- Lets a crew measure the top oil's temperature in a sealed transformer without opening it.
- Takes a probe up to 12 mm thick. Its tip must reach at least 60 mm below the cover's underside.
- Datum: the top of the cover, which is 5 mm mild steel with a 24.4 mm hole. The cover is galvanised after all its welding is done.
- A steel stay stands almost beneath the hole, its top 119 mm below the datum. Keep 20 mm above it.
- A brass hexagon cap, 27 mm across flats, closes the top. It has an M22 x 1.5 inside thread 9 mm long, is 12 mm deep, and seats on its rim.
- Oil outside the pocket reaches 100 °C and 40 kPa. A leak can't be repaired on the pole.
- Rain and sun above the cover.
- Quantity: 300 a year.

Every joint below the cover is a possible leak, so I make the pocket from one bar with a blind hole. The only oil-tight seam is then the weld at the cover, where it can be seen and tested. S235 welds to the cover and is galvanised with it, with the thread masked.

The 24 mm shank drops into the 24.4 mm hole, and a 27 mm step rests on the cover and sets the depth while it is welded.

The shank ends 80 mm below the cover's top, 39 mm above the stay. The 14 mm bore runs at full width to 74 mm, or 69 mm below the cover's underside, and clears a 12 mm probe. About 3.4 mm of steel remains under the drill's point and 5 mm round the sides.

The cap seats on the 27 mm shoulder, 47 mm up. A 19.5 mm neck gives the M22 thread its run-out, and the top ends 2 mm short of the cap's floor.

The model, in FreeCAD:

```python
"""Thermometer pocket."""

import math
import FreeCAD as App
import Part
from FreeCAD import Vector

DRILL_POINT = 140
POCKET = [(24, -80, 0), (27, 0, 47), (19.5, 47, 50), (22, 50, 57)]
POCKET_BORE = (14, 57, -74)


def drilled(d, mouth, floor):
    """A blind hole down along z, with the drill's point beyond its floor."""
    point = d / 2 / math.tan(math.radians(DRILL_POINT / 2))
    bore = Part.makeCylinder(d / 2, mouth - floor, Vector(0, 0, floor))
    tip = Part.makeCone(0, d / 2, point, Vector(0, 0, floor - point))
    return bore.fuse(tip)


def turned(outside, low=0.5, high=0.5):
    """A stepped round piece with a chamfer at each end."""
    steps = [Part.makeCylinder(d / 2, end - start, Vector(0, 0, start)) for d, start, end in outside]
    part = steps[0].multiFuse(steps[1:]).removeSplitter()
    for z, size in ((outside[0][1], low), (outside[-1][2], high)):
        rim = [e for e in part.Edges if abs(e.CenterOfMass.z - z) < 1e-4]
        part = part.makeChamfer(size, rim)
    return part


pocket = turned(POCKET, low=1, high=1).cut(drilled(*POCKET_BORE))

result = pocket
Part.show(result)
```
